- The job: carry current from a terminal block's main copper bar to one outer wire.
- Datum: x from the block's middle, z = 0 at the underside of the main bar.
- The main bar is 1 mm thick and flat out to x = 20.25, with a 1.2 mm hole at x = 17.8. It then bends upward, its back standing at x = 22.05.
- Under the bar there is 1.25 mm of room, from x = 14.7 to 22, but only 1 mm around x = 16.9, where a housing seat carries the part at z = -1. Beyond x = 24 only 0.25 mm is left, and a second seat carries the part at z = 0 around x = 28.4.
- The wire, 0.5 to 2.8 mm across, comes down in a pocket whose outer wall is at x = 32.3. It must touch copper there at about z = 7.6, where a spring presses it outward with up to 10 N.
- The room for the part is 5.5 mm deep. It ends at x = 33.75 beside the bar and at x = 34 at its top, which is at z = 10.
- 32 A continuous, 480 A for one second.
- 4 million pieces a year, used in indoor cabinets.

The part has to start under the main bar and end level with it. A step of 1 mm, bent at 22 degrees, does that between the two levels.

Tinned copper ETP strip of 1 x 5.3 mm fits the room under the bar and the housing's depth. It carries 32/5.3 = 6 A/mm², and 91 A/mm² in the fault. A progressive die forms it with 0.8 mm inner radii.

The flat tail starts at x = 15.6, so it laps the bar by about 4.6 mm, with over 20 mm² of face for a weld. A half-sheared pip, 1.15 mm across and 0.5 mm high, locates it in the bar's hole without a separate pin. The tail is 4.8 mm wide out to x = 19.4.

At the outer end the strip bends up into the contact. Its middle is lanced into a 3.2 mm wide nose that leans toward the wire, with a lead-in above. The nose is the narrowest copper, at 150 A/mm² in the fault, but only for about 1.5 mm.

The model, in FreeCAD:

```python
"""Bar extension. x runs from the block's middle; the main bar's underside is at z = BAR_Z, not at 0."""

from math import cos, radians, sin
import FreeCAD as App
import Part
from FreeCAD import Vector

INNER = 12.2
PITCH = 11.5
OUTER = INNER + PITCH
BAR_T, BAR_W, BAR_Z = 1, 5.3, 16.4
BAR_R = 0.8
BEND_Z = BAR_Z + BAR_T + BAR_R
UPRIGHT_U = 8.85  # face toward the wire
NOSE_Z, NOSE_W, SHOULDER_Z = 22.5, 3.2, 23.9
NOSE = [(0, 10, BAR_R), (1.1, -26, BAR_R), (1.6, 0, 0)]  # flat, then the bend's angle and inner radius
JOGGLE, JOGGLE_X, LAP_X, TAIL_X, TAIL_W = 22, 23.9, 19.4, 15.6, 4.8
JOGGLE_FLAT = (BAR_T - (2 * BAR_R + BAR_T) * (1 - cos(radians(JOGGLE)))) / sin(radians(JOGGLE))
TAIL = JOGGLE_X - TAIL_X - (2 * BAR_R + BAR_T) * sin(radians(JOGGLE)) - JOGGLE_FLAT * cos(radians(JOGGLE))
STEPPED = [(TAIL, JOGGLE, BAR_R), (JOGGLE_FLAT, -JOGGLE, BAR_R)]
UPRIGHT = [(OUTER + UPRIGHT_U - BAR_R - JOGGLE_X, 90, BAR_R), (SHOULDER_Z - BEND_Z, 0, 0)]
PIP_X = 17.8
PIP_D = 1.15
PIP_H = 0.5


def turned(vector, angle):
    """A vector turned in the XZ plane, from x toward z."""
    return App.Rotation(Vector(0, -1, 0), angle).multVec(vector)


def strip(x, z, heading, legs, thickness, width):
    """A bent strip, centred on y = 0; each leg is a flat, then a bend to the left with its inner radius."""
    at, way = Vector(x, 0, z), turned(Vector(1, 0, 0), heading)
    half = turned(way, 90) * (thickness / 2)
    start = Part.LineSegment(at - half, at + half).toShape()
    left, right = [], []
    for flat, angle, radius in legs:
        if flat:
            end = at + way * flat
            for side, edges in ((half, left), (half * -1, right)):
                edges.append(Part.LineSegment(at + side, end + side).toShape())
            at = end
        if angle:
            centre = at + turned(way, 90 if angle > 0 else -90) * (radius + thickness / 2)
            for side, edges in ((half, left), (half * -1, right)):
                arm = at + side - centre
                edges.append(
                    Part.Arc(centre + arm, centre + turned(arm, angle / 2), centre + turned(arm, angle)).toShape()
                )
            at = centre + turned(at - centre, angle)
            way, half = turned(way, angle), turned(half, angle)
    tip = Part.LineSegment(at + half, at - half).toShape()
    face = Part.Face(Part.Wire([start] + left + [tip] + right[::-1]))
    return face.translated(Vector(0, -width / 2, 0)).extrude(Vector(0, width, 0))


extension = strip(TAIL_X, BAR_Z - BAR_T / 2, 0, STEPPED + UPRIGHT, BAR_T, BAR_W)

# the middle of the upright is lanced into a nose with a lead-in
face = OUTER + UPRIGHT_U
lance = Part.makeBox(3 * BAR_T, NOSE_W, 2 * (SHOULDER_Z - NOSE_Z), Vector(face - BAR_T, -NOSE_W / 2, NOSE_Z))
nose = strip(face + BAR_T / 2, NOSE_Z, 90, NOSE, BAR_T, NOSE_W)
extension = extension.cut(lance).fuse(nose).removeSplitter()

# the welded end is a little narrower
for y in (-TAIL_W / 2 - BAR_W, TAIL_W / 2):
    extension = extension.cut(Part.makeBox(LAP_X - TAIL_X + 1, BAR_W, BAR_Z + BAR_T, Vector(TAIL_X - 1, y, 0)))

# half-sheared pip
pip = Part.makeCylinder(PIP_D / 2, PIP_H, Vector(PIP_X, 0, BAR_Z))
extension = extension.fuse(pip).cut(pip.translated(Vector(0, 0, -BAR_T)))

result = extension.removeSplitter()
Part.show(result)
```
